The cap is the lid of a patrol robot's body. Datum: the body's centre line; x across, y rearward, heights from the floor.

At 915 it meets the body shells, an oval reaching x ±173 and y −171 to 162. A camera dome sits on it: flange 162 across, tilted 14° toward the front, centred at y −51, height 997, with four M4 screws on a 152 circle. A ring bonded under the cap, 166 across, holds their threads. The camera head, 120 across, must lift out through the opening under the dome.

Two hoop legs pass down through the sides at y 0. Each is a wedge with its 10 mm nose radius at x ±134, widening outward at 27° a side. An emergency stop button for a 22.5 mm hole goes on the rear edge at x −110, height 1,005, and gets struck hard. A bracket inside the rear offers M4 threads at height 925, x ±28 and ±80. Thirty a year.

For a smooth lid some 350 mm across at thirty a year, I vacuum-form ABS over one tool. In a frame 50 mm clear of the tool, some 0.19 m² of sheet stretches to 0.27 m², so 3 mm would end near 2 mm. I start from 4 mm, which leaves about the 3 mm drawn. An injection mould would never pay back. The sides lean in by about 3° or more and the upper edge is well rounded, so the sheet releases and is not drawn thin there.

The top is flat and slopes 14° down toward the front, because a flat dome flange needs a flat seat. Its opening is 136 mm across, so the 120 mm head passes and the 162 mm flange still covers the edge.

The leg openings are notches open to the rim, not closed holes. They repeat the legs' 27° wedge with an 11.5 mm nose radius, 1.5 mm clear. The price is that the cap cannot come off while the hoop stands.

Dome hole and notches are routed; the button's hole and the 4.5 mm screw holes are drilled in a jig. Four screws along the rear hold the cap.

The button has a flat seat. The wall there curves both ways, so on the plain curve the button's flat collar, 29.5 mm across, would stand off by about 1 mm in places and could rock when struck. The tool is therefore cut flat there, square to the hole and 2.5 mm deep at its centre. That gives a flat over 36 mm across, for the collar outside and the nut inside, and the wall keeps its 3 mm. A raised pad would hook the sheet under its lower edge; the cut leaves no undercut.

The part in CadQuery (millimetres):

```python
"""Cap. Here y = 0 is the wheel axle; the body's centre line, the brief's datum, lies at y = MID_Y, 90 mm behind it."""

import math
import cadquery as cq

CLEAR = {2: 2.4, 2.5: 2.9, 3: 3.4, 4: 4.5, 5: 5.5, 6: 6.6, 8: 9}  # clearance holes
MID_Y = 90  # the body's widest line and the loop's middle plane, behind the axle
WALL = 3
CAP_Z, TOP_Z, TOP_SLOPE = 915, 1010, 14
SHOULDER = (173, 171, 162)
CAP = tuple((z, *sizes, TOP_SLOPE * (z - CAP_Z) / (TOP_Z - CAP_Z)) for z, *sizes in (
    (905, 173.5, 172, 163), (CAP_Z, *SHOULDER), (930, 172.3, 169.3, 160.7), (945, 171.6, 167.6, 159.3), (960, 170.7, 165.8, 157.4), (977, 168.8, 163, 154),
    (992, 165, 158, 148.5), (1002, 159, 150.5, 141.5), (1008, 150, 141, 133), (TOP_Z, 138, 129, 122)))
HEAD_Y, TILT_Z = 32, 1024  # the centre of the dome and of the camera: ahead of the loop, so that it looks past the legs at the racks
DOME_HOLE_R = 68
DOME_PCD = 152
SWITCH_HOLE = 22.5
STOP_AT = (-110, 1005)
STOP_SINK = 2.5  # the stop button's seat is cut so deep into the curved wall, which makes it flat over more than 36
CAP_SCREW_X = (-80, -28, 28, 80)
CAP_SCREW_Z = 925
HEIGHT = 1800
LOOP_HALF = 163
LEAN = 2.4
BLADE_TIP = 62
BLADE_R = 10
BLADE_ANGLE = 27


def sin(degrees):
    return math.sin(math.radians(degrees))


def cos(degrees):
    return math.cos(math.radians(degrees))


def tan(degrees):
    return math.tan(math.radians(degrees))


def circle(pcd, count=4, start=45):
    return [(pcd / 2 * cos(start + 360 * k / count), pcd / 2 * sin(start + 360 * k / count)) for k in range(count)]


def ring(z, half, front, rear, slope):
    """36 points round the body."""
    power, points = 2.2, []
    for angle in range(0, 360, 10):
        reach = (abs(cos(angle)) ** power + abs(sin(angle)) ** power) ** (-1 / power)
        y = (rear if angle < 180 else front) * sin(angle) * reach
        points.append(cq.Vector(half * cos(angle) * reach, MID_Y + y, z + y * tan(slope)))
    return points


def skin(rows, grow=0):
    """The solid through the rows, grown square to its surface; the cap's top moves with it."""
    rings, wires, last = [ring(*row) for row in rows], [], len(rows) - 1
    for i, points in enumerate(rings):
        up, moved = cq.Vector(0, -sin(rows[i][4]), cos(rows[i][4])), []
        for j, point in enumerate(points):
            along = points[(j + 1) % 36] - points[j - 1]
            out = along.cross(rings[min(i + 1, last)][j] - rings[max(i - 1, 0)][j]).normalized()
            if i == last:
                out = up
            elif i == 0:
                out = out - up * out.dot(up)
                out = out * (1 / out.dot(out))
            moved.append(point + out * grow)
        wires.append(cq.Wire.assembleEdges([cq.Edge.makeSpline(moved, periodic=True, parameters=list(range(37)))]))
    return cq.Solid.makeLoft(wires)


OUTSIDE = skin(CAP)


def on_skin(x, z):
    """The tangent plane at x, z on the rear: z points out and y up."""
    ray = cq.Edge.makeLine(cq.Vector(x, MID_Y, z), cq.Vector(x, MID_Y + 400, z))
    point = max((v.Center() for v in ray.intersect(OUTSIDE).Vertices()), key=lambda p: p.y)
    normal = max(OUTSIDE.Faces(), key=lambda f: f.Area()).normalAt(point)
    return cq.Plane(point, cq.Vector(0, 0, 1).cross(normal), normal)


def under_stop(depth):
    """All that lies at least so deep under the tangent plane at the stop button: it cuts the skin flat there."""
    return cq.Workplane(on_skin(*STOP_AT)).workplane(offset=-depth).rect(1200, 1200).extrude(-500)


def cap_screw_planes():
    return [on_skin(x, CAP_SCREW_Z) for x in CAP_SCREW_X]


def dome_screw_planes():
    return [cq.Plane(DOME.toWorldCoords((x, y, 0)), DOME.xDir, DOME.zDir) for x, y in circle(DOME_PCD)]


def pierce(body, planes, d, depth=WALL + 3):
    """Holes square to the skin."""
    for plane in planes:
        body = body.cut(cq.Workplane(plane).workplane(offset=1).circle(d / 2).extrude(-(depth + 1)))
    return body


TOP = cq.Plane((0, MID_Y, TOP_Z), (1, 0, 0), (0, -sin(TOP_SLOPE), cos(TOP_SLOPE)))
DOME_RISE = (cq.Vector(0, HEAD_Y, TILT_Z) - TOP.origin).dot(TOP.zDir)
DOME = cq.Plane(cq.Vector(0, HEAD_Y, TILT_Z) - TOP.zDir * DOME_RISE, TOP.xDir, TOP.zDir)


def dome_window():
    """The dome's round hole in the sloping top, cut straight up."""
    return (
        cq.Workplane("XY", origin=(0, DOME.origin.y, 0))
        .ellipse(DOME_HOLE_R, DOME_HOLE_R * cos(TOP_SLOPE))
        .extrude(HEIGHT)
    )


def leg_notches():
    """Where the loop's legs pass through the cap, cut straight up."""
    nose, r = leg_x(TOP_Z) - BLADE_TIP + BLADE_R, BLADE_R + 1.5
    root = (nose - r * sin(BLADE_ANGLE), r * cos(BLADE_ANGLE))
    mouth = (SHOULDER[0] + 20, root[1] + (SHOULDER[0] + 20 - root[0]) * tan(BLADE_ANGLE))
    return (
        cq.Workplane("XY", origin=(0, MID_Y, 0))
        .moveTo(*root)
        .lineTo(*mouth)
        .lineTo(mouth[0], -mouth[1])
        .lineTo(root[0], -root[1])
        .threePointArc((nose - r, 0), root)
        .close()
        .extrude(HEIGHT)
        .mirror("YZ", union=True)
    )


def leg_x(z):
    return LOOP_HALF + (HEIGHT - z) * tan(LEAN)


cap = (
    cq.Workplane(obj=OUTSIDE)
    .intersect(under_stop(STOP_SINK))  # flat for the button's collar
    .intersect(cq.Workplane("XY", origin=(0, MID_Y, CAP_Z)).rect(600, 1000).extrude(HEIGHT - CAP_Z))
    .cut(cq.Workplane(obj=skin(CAP, -WALL)).intersect(under_stop(STOP_SINK + WALL)))  # and for its nut
    .cut(dome_window())
    .cut(leg_notches())
)
cap = pierce(cap, cap_screw_planes() + dome_screw_planes(), CLEAR[4])
cap = pierce(cap, [on_skin(*STOP_AT)], SWITCH_HOLE)

result = cap
```
